Please design the helmeted head of a small spaceman figure. It sits under a clear dome, should glow from a lamp inside, and can't be touched.

Datum: the dome's centre, with the dome's axis leaning 43° forward. The face must look level to the front.

- The head stands on a flat deck 1.6 below the datum. The dome's inside radius is 11.9.
- The dome's skirt has two notches at its foot, left and right, 4.4 wide and 1.13 high. Their middle is 3.2 ahead of the axis. The dome is 26.2 across outside.
- The deck has two openings to hide, from 10.8 off the centreline outward, between 1.1 ahead of the axis and 4.4 behind it.
- Six studs, 2 across at the foot, stand at radius 10.75, at 28, 41 and 54° either side of the front. A rest spans 122° round the rear and begins at radius 9.6.
- The lamp, 3 across in a socket of 5.6, rises 2.9 above the deck, 1 behind the axis.

The artwork asks for a crest, a brow and a sunk visor. 200,000 a year, unpainted.

The notches in the dome's skirt can hold the head, so it needs no glue or screw of its own. Two ears, 4 wide and 1.1 thick, reach out to radius 13 and are trapped as the dome goes on. The flange between them and the helmet runs back to 4.6 behind the axis and covers what would show of the deck's openings.

White ABS lets light through when it is thin. The helmet is a hollow shell about 1.2 thick, open below over the lamp, with 1.3 behind the visor, measured straight back. Square to the visor's slanting side facets that leaves some 0.85.

The mould opens along the dome's axis, while the visor looks out at 47° to it. A plain recess would leave an undercut beneath the brow. The brow therefore slopes outward at 41.5° from the upright, against the axis's 43°, which leaves 1.5° of draft and needs no side core. The crest stands 0.7 above the skin and has a sunk channel. Two small consoles with studs stand over the ears.

The model, in CadQuery:

```python
"""Head, drawn about the dome's centre with the dome's axis upright: z runs up that axis and y to the rear.

The visor and the hooks' toes are given as they stand on the upright figure, where the dome's centre lies at y = -2.7, z = 111.2 and the axis leans 43 degrees forward.
"""

import math
import cadquery as cq


def oblong(a0, a1, b0, b1):
    return [(a0, b0), (a1, b0), (a1, b1), (a0, b1)]


def whole(half):
    """A symmetric outline from its half at a >= 0."""
    return [*half, *((-a, b) for a, b in half[::-1] if a)]


DRAFT = 1.5  # degrees
SINK = 0.4  # a sculpted form starts this far behind its parting, and is trimmed there
END_PLAY = 0.1
FRONT = -1
DOME_Y, DOME_Z, DOME_D, DOME_WALL, COLLAR_TILT = -2.7, 111.2, 26.2, 1.2, 43
DECK_H = -1.6
HOOK_Y, HOOK_Z = (END_PLAY, 5.6), (106.9, 108.4)  # y and z, on the upright figure, of the toes of two hooks under the deck; its openings lie over them
HELMET = tuple((t, -w, w, h, 0.62) for t, w, h in ((-10.6, 1, 1), (-10.2, 2.4, 2.4), (-9.2, 3.9, 4.3), (-7, 5.9, 6.9), (-4.5, 7.2, 8.8), (-1.5, 7.7, 9.8), (2, 7.6, 10), (5, 6.6, 8.8), (7, 4.8, 6.4), (8.2, 2.2, 2.8)))
CREST = whole([(2.3, -3), (3.4, 1), (3.2, 7.4)])
CREST_CHANNEL, BROW_PLATE = whole([(1.4, -1.4), (2.1, 1.4), (2, 7.8)]), whole([(3, -7), (2.6, -2)])
VISOR = whole([(1.5, 107.9), (2.1, 105), (3.3, 105), (4.2, 108), (6.6, 110.8), (6.7, 114)])  # (x, z), as it stands on the robot
VISOR_FACETS = ((104, ((1.2, 10.6), (3.3, 9.2), (7.4, 5.4))), (112.3, ((2.5, 10.5), (4.7, 9), (7.4, 5.6))))  # z, then (x, depth) of the visor's ridges
BROW_RISE = 9  # the brow slopes out to the skin
EAR_AT, EAR_W, EAR_T, CONSOLE_H, HEAD_WALL = -3.2, 4, 1.1, 2, 1.2
LEAN = math.tan(math.radians(DRAFT))


def fine_rows(rows, wall=0):
    """Close rows on curves that pass through the given ones without overshoot, set in by wall (out, if it is negative)."""
    steps = [math.hypot(q[0] - p[0], max(abs(v - u) for u, v in zip(p[1:4], q[1:4]))) for p, q in zip(rows, rows[1:])]
    rates = [[(v - u) / step for u, v in zip(p, q)] for p, q, step in zip(rows, rows[1:], steps)]
    slopes = [rates[0], *([2 * u * v / (u + v) if u * v > 0 else 0 for u, v in zip(p, q)] for p, q in zip(rates, rates[1:])), rates[-1]]
    fine = []
    for i, step in enumerate(steps):
        count = math.ceil(step / 0.1)
        for t in (j / count for j in range(count)):
            blend = ((1 + 2 * t) * (1 - t) ** 2, t * t * (3 - 2 * t), step * t * (1 - t) ** 2, step * t * t * (t - 1))
            fine.append([sum(w * v for w, v in zip(blend, values)) for values in zip(rows[i], rows[i + 1], slopes[i], slopes[i + 1])])
    fine.append(list(rows[-1]))
    if not wall:
        return fine
    pick, out = (min if wall > 0 else max), []
    for b, *_, k in fine:
        if fine[0][0] + wall <= b <= fine[-1][0] - wall:
            near = [(row, math.copysign(math.sqrt(wall**2 - (row[0] - b) ** 2), wall)) for row in fine if abs(row[0] - b) < abs(wall)]
            a0, a1, h = (way * pick(way * row[i] - skin for row, skin in near) for i, way in ((1, -1), (2, 1), (3, 1)))
            if a1 - a0 > 1.4 and h > 0.7:
                out.append([b, a0, a1, h, k])
    return out


def even_rows(fine):
    """Rows at even steps along the form, so that the loft through them doesn't bulge."""
    run = [0]
    for p, q in zip(fine, fine[1:]):
        run.append(run[-1] + math.hypot(q[0] - p[0], max(abs(v - u) for u, v in zip(p[1:4], q[1:4]))))
    count = max(round(run[-1] / 1.8), 6)
    return [fine[min(range(len(run)), key=lambda j: abs(run[j] - run[-1] * i / count))] for i in range(count + 1)]


def flank(foot, crest, h, k, sink):
    """The Bezier points of a section from its foot to its crest; it leaves the parting with draft."""
    return [(foot, -sink), (foot + math.copysign(1.5 * LEAN * (k * h + sink), crest - foot), k * h), (crest + k * (foot - crest), h), (crest, h)]


def hull(at, rows, wall=0):
    """A half body lofted through its rows, with drafted ends; with wall, the room inside it or a skin over it."""
    sink = SINK + abs(wall) / 2
    rows = even_rows(fine_rows(rows, wall))
    sections = []
    for b, a0, a1, h, k in rows:
        lean = LEAN * (1 - 2 * (b - rows[0][0]) / (rows[-1][0] - rows[0][0]))
        sides = [[at(a, b + lean * up, up) for a, up in flank(foot, (a0 + a1) / 2, h, k, sink)] for foot in (a0, a1)]
        sections.append(cq.Wire.assembleEdges([cq.Edge.makeBezier(sides[0]), cq.Edge.makeBezier(sides[1][::-1]), cq.Edge.makeLine(sides[1][0], sides[0][0])]))
    return cq.Solid.makeLoft(sections)


def height(rows, a, b):
    """How high a hull is over (a, b)."""
    _, a0, a1, h, k = min(fine_rows(rows), key=lambda row: abs(row[0] - b))
    points = flank(a0 if a < (a0 + a1) / 2 else a1, (a0 + a1) / 2, h, k, SINK)
    curve = [[sum(math.comb(3, i) * t**i * (1 - t) ** (3 - i) * p[j] for i, p in enumerate(points)) for j in (0, 1)] for t in (n / 100 for n in range(101))]
    return min(curve, key=lambda p: abs(p[0] - a))[1]


def inset(outline, by):
    """An outline with each corner drawn in."""
    corners = [cq.Vector(a, b, 0) for a, b in outline]
    way = math.copysign(1, sum(p.cross(q).z for p, q in zip(corners, corners[1:] + corners[:1])))
    out = []
    for before, p, after in zip(corners[-1:] + corners, corners, corners[1:] + corners[:1]):
        n1, n2 = (cq.Vector(-d.y, d.x, 0).normalized() * way for d in (p - before, after - p))
        moved = p + (n1 + n2) * (by / (1 + n1.dot(n2)))
        out.append((moved.x, moved.y))
    return out


def ring(at, outline, heights):
    """An outline laid at these heights."""
    heights = heights if isinstance(heights, list) else [heights] * len(outline)
    return cq.Wire.makePolygon([at(a, b, h) for (a, b), h in zip(outline, heights)], close=True)


def plate(at, outline, top, bevel=0, foot=-SINK):
    """A flat-topped armour plate with drafted sides and a bevelled edge."""
    tall = top - bevel
    layers = [(inset(outline, -LEAN * (tall - max(foot, 0))), foot), (outline, tall)]
    if bevel:
        layers.append((inset(outline, bevel), top))
    return cq.Solid.makeLoft([ring(at, line, h) for line, h in layers], True)


def relief(at, rows, outline, lift, bevel=0):
    """A panel that follows a hull and stands lift above it."""
    skin = hull(at, rows, -lift)
    top = max(row[3] for row in rows) + lift + 1
    if not bevel:
        return plate(at, inset(outline, LEAN * 2), top, foot=-2).intersect(skin)
    under = [max(height(rows, a, b), 0.8) for a, b in outline]
    layers = [(-LEAN * top, -2), (0, under), (bevel, [h + lift + 0.15 for h in under]), (bevel + 0.15, top)]
    return cq.Solid.makeLoft([ring(at, inset(outline, by), h) for by, h in layers], True).intersect(skin)


def stud(at, a, b, top, d, edge=0.3, foot=-SINK):
    """A round boss along the pull with a rounded edge."""
    return (
        cq.Workplane("XZ")
        .polyline([(0, 0), (d / 2 + LEAN * (top - foot), 0), (d / 2, top - foot), (0, top - foot)])
        .close()
        .revolve(360, (0, 0, 0), (0, 1, 0))
        .edges(">Z")
        .fillet(edge)
        .translate(at(a, b, foot))
    )


def web(at, outline, low):
    """A rib or pad inside a shell, which ends low above the parting and is thicker toward the wall."""
    return plate(lambda a, b, h: at(a, b, 14 - h), outline, 14 - low, foot=0)


def kept(shape):
    """What lies above the deck."""
    return shape.intersect(cq.Solid.makeBox(400, 400, 200, cq.Vector(-200, -200, DECK_H)))


TILT = math.radians(COLLAR_TILT)
COLLAR = cq.Plane((0, DOME_Y, DOME_Z), (1, 0, 0), (0, -math.sin(TILT), math.cos(TILT)))


def torso_at(x, z, h):
    return cq.Vector(x, FRONT * h, z)


def deck_at(x, t, h):
    return cq.Vector(x, t, DECK_H + h)


def visor_facets(wall=0):
    """All that lies behind the visor's facets, or a wall further in."""
    (chin_z, chin), (brow_z, brow) = VISOR_FACETS
    layers = ((chin_z - 6, chin), *VISOR_FACETS, (brow_z + BROW_RISE, [(x, depth + BROW_RISE * math.tan(math.radians(COLLAR_TILT - DRAFT))) for x, depth in brow]))
    return cq.Solid.makeLoft([cq.Wire.makePolygon([torso_at(x, z, depth - wall) for x, depth in whole([*ridges, (ridges[-1][0], -12)])], close=True) for z, ridges in layers], True)


def visor_recess():
    """The faceted visor is sunk into the face."""
    return COLLAR.toLocalCoords(plate(lambda x, z, h: torso_at(x, z, 16 - h), inset(VISOR, -0.1), 12).cut(visor_facets()))


def half_chord(r, y):
    return math.sqrt(r**2 - y**2)


head = (
    cq.Workplane(obj=kept(hull(deck_at, HELMET)))
    .union(kept(relief(deck_at, HELMET, BROW_PLATE, 0.35)))
    .union(kept(relief(deck_at, HELMET, CREST, 0.7, 0.4)))
    .cut(web(deck_at, CREST_CHANNEL, 1).cut(hull(deck_at, HELMET, -0.45)))
    .cut(visor_recess())
)

# two ears reach under the dome's rim, and a flange covers the deck's openings
ear_r, flange_r = DOME_D / 2 - 0.1, DOME_D / 2 - DOME_WALL - 0.15
ear_front, ear_rear = EAR_AT - EAR_W / 2, EAR_AT + EAR_W / 2
flange_rear = COLLAR.toLocalCoords(cq.Vector(0, HOOK_Y[1], HOOK_Z[1])).y + 0.4
flange = (
    cq.Workplane("XY", origin=(0, 0, DECK_H))
    .moveTo(-half_chord(ear_r, ear_front), ear_front)
    .lineTo(half_chord(ear_r, ear_front), ear_front)
    .threePointArc((half_chord(ear_r, EAR_AT), EAR_AT), (half_chord(ear_r, ear_rear), ear_rear))
    .lineTo(half_chord(flange_r, ear_rear), ear_rear)
    .threePointArc((flange_r, 0), (half_chord(flange_r, flange_rear), flange_rear))
    .lineTo(-half_chord(flange_r, flange_rear), flange_rear)
    .threePointArc((-flange_r, 0), (-half_chord(flange_r, ear_rear), ear_rear))
    .lineTo(-half_chord(ear_r, ear_rear), ear_rear)
    .threePointArc((-half_chord(ear_r, EAR_AT), EAR_AT), (-half_chord(ear_r, ear_front), ear_front))
    .close()
    .extrude(EAR_T, taper=DRAFT)
)

console = cq.Workplane(obj=plate(deck_at, oblong(6, 10.2, EAR_AT - 1.6, EAR_AT + 1.6), CONSOLE_H, 0.3, foot=0.5))
for x in (8.2, 9.4):
    for t in (-0.7, 0.7):
        console = console.union(stud(deck_at, x, EAR_AT + t, CONSOLE_H + 0.3, 0.9, 0.2, 1))

head = (
    head.union(flange)
    .union(console)
    .union(console.mirror("YZ"))
    .cut(hull(deck_at, HELMET, HEAD_WALL).intersect(COLLAR.toLocalCoords(visor_facets(HEAD_WALL + 0.1))))  # thin enough to glow
)

result = head
```
